At each end of a rover's body a cross wall carries the bogie's pivot bearing, 58 mm outside and 7 mm wide, pressed in from the body's side. The wall stands between two side plates 128 mm apart, held by M4 screws 62 mm below and 23 mm above the pivot axis. A bump loads the bearing with 2.8 kN across its axis. Two 10 mm buffer pins stand 42.5 mm to either side and 81.6 mm below the axis, and take 402 N each. Four M4 screws behind the wall, on a 76 mm circle at 60° and 120° and opposite these, must stay within a driver's reach. The shell screws on with M3 at 50 mm to either side, 42 below and 12 above. On the front wall three posts carry a radio box, on M5 studs: seen from outside, 2 and 30 mm right of the axis at 70 below it, and 12 mm right at 54 below. Both walls are made alike. Cables cross over the top, under a deck 70 mm above the axis. Four walls a year.

I take 10 mm plate of 6061-T6. It holds the 7 mm bearing and leaves a 3 mm lip with a 54 mm opening for the bearing to seat against. The bump's 2.8 kN on 58 × 7 mm of seat is only 7 MPa. The thickness also lets the M4 side screws enter the plate's edge, in holes 12 mm deep.

The outline is a plain laser-cut rectangle, 128 × 143 mm. It ends 49 mm above the axis, so 21 mm stays open below the deck for cables. At the bottom it runs to 94 mm, which leaves 7 mm of metal under the buffer pins.

A laser edge is too rough and tapered for a bearing, so that seat is milled and bored. Four 9 mm holes let the driver through. Three M5 threads also sit low in the plate.

CAD program (build123d, mm):

```python
"""Bulkhead. y runs up from the ground, with the pivot axis at x = 0, y = 462; z runs outward from the face on the body's side, and x to the right as seen from outside."""

import math
from functools import cache
from build123d import *

BOGIE_Z = 462
RING_D = 58
RING_W = 7
TIGHT = 0.02
SEAT = 0.01
DRIVE_Y = 50
PLATE_T = 10
CARRIER_PCD = 76
FLANGE_TO = 64
YOKE_L = 50
YOKE_Y = DRIVE_Y + FLANGE_TO
CARRIER_Y = YOKE_Y + YOKE_L
LEVER_W = 10
BOGIE_RANGE = 20
BUFFER_ARM = 92
BUFFER_D = 14
BUFFER_PIN = (10, 45)
SPINE = 64
BULKHEAD_SCREWS = (400, 485)
BULKHEAD_Z = (368, 511)
NOSE_SCREW_X = 50
NOSE_SCREW_Z = (420, 474)
BOX_POSTS = [(-2, 392), (-30, 392), (-12, 408)]
LEAD_IN = 0.5
UP = (0, 0, 1)
DOWN = (0, 0, -1)


def sin(angle):
    return math.sin(math.radians(angle))


def cos(angle):
    return math.cos(math.radians(angle))


def spot(at, out=UP):
    """The place of a screw or hole; its z points out of the work."""
    return Plane(at, z_dir=out).location


def circle_of(count, pcd, z=0, start=0, out=UP):
    return [spot((pcd / 2 * cos(a), pcd / 2 * sin(a), z), out) for a in (start + 360 * k / count for k in range(count))]


def lifted(spots, height):
    return [s * Pos(0, 0, height) for s in spots]


def holes(spots, d, depth):
    """Holes into the work, or out of it where depth is negative."""
    with Locations(*lifted(spots, -depth / 2)):
        Cylinder(d / 2, abs(depth), mode=Mode.SUBTRACT)


def lead_in(place, d):
    with Locations(place):
        Cone(d / 2 - LEAD_IN, d / 2 + LEAD_IN, 2 * LEAD_IN, align=(Align.CENTER, Align.CENTER, Align.MAX), mode=Mode.SUBTRACT)


def outline(corners, plane=Plane.XY):
    """A polygon; a third number rounds that corner."""
    with BuildSketch(plane) as sketch:
        turn = sum(a[0] * b[1] - a[1] * b[0] for a, b in zip(corners, [*corners[1:], corners[0]]))
        Polygon(*[c[:2] for c in (corners if turn > 0 else corners[::-1])], align=None)
        for corner in corners:
            if len(corner) > 2:
                fillet(sketch.vertices().sort_by_distance((*corner[:2], 0))[0], corner[2])
    return sketch.sketch


CARRIER_SCREWS = circle_of(2, CARRIER_PCD, CARRIER_Y, 60) + circle_of(2, CARRIER_PCD, CARRIER_Y, 120)
BUFFER_ANGLE = BOGIE_RANGE + math.degrees(math.asin((LEVER_W + BUFFER_D) / 2 / BUFFER_ARM))
BUFFERS = [(side * BUFFER_ARM * sin(BUFFER_ANGLE), -BUFFER_ARM * cos(BUFFER_ANGLE)) for side in (1, -1)]


def flat(points, z=0):
    return [spot((x, y, z)) for x, y in points]


def edge_holes(heights):
    return [spot((side * SPINE, z, PLATE_T / 2), (side, 0, 0)) for side in (-1, 1) for z in heights]


@cache
def make_bulkhead():
    with BuildPart() as bulkhead:
        extrude(outline([(-SPINE, BULKHEAD_Z[0]), (SPINE, BULKHEAD_Z[0]), (SPINE, BULKHEAD_Z[1]), (-SPINE, BULKHEAD_Z[1])]), PLATE_T)
        holes(flat([(0, BOGIE_Z)]), RING_D - 4, -PLATE_T)
        holes(flat([(0, BOGIE_Z)]), RING_D - SEAT, -RING_W)
        lead_in(spot((0, BOGIE_Z, 0), DOWN), RING_D - SEAT)
        holes([Pos(0, BOGIE_Z, -CARRIER_Y) * s for s in CARRIER_SCREWS], 9, -PLATE_T)  # way in for the driver
        holes(edge_holes(BULKHEAD_SCREWS), 4, 12)
        holes(flat([(side * NOSE_SCREW_X, z) for side in (-1, 1) for z in NOSE_SCREW_Z]), 3, -PLATE_T)
        holes(flat([(-x, z) for x, z in BOX_POSTS]), 5, -PLATE_T)
        holes([Pos(0, BOGIE_Z) * s for s in flat(BUFFERS)], BUFFER_PIN[0] - TIGHT, -PLATE_T)
    return bulkhead.part


result = make_bulkhead()
```
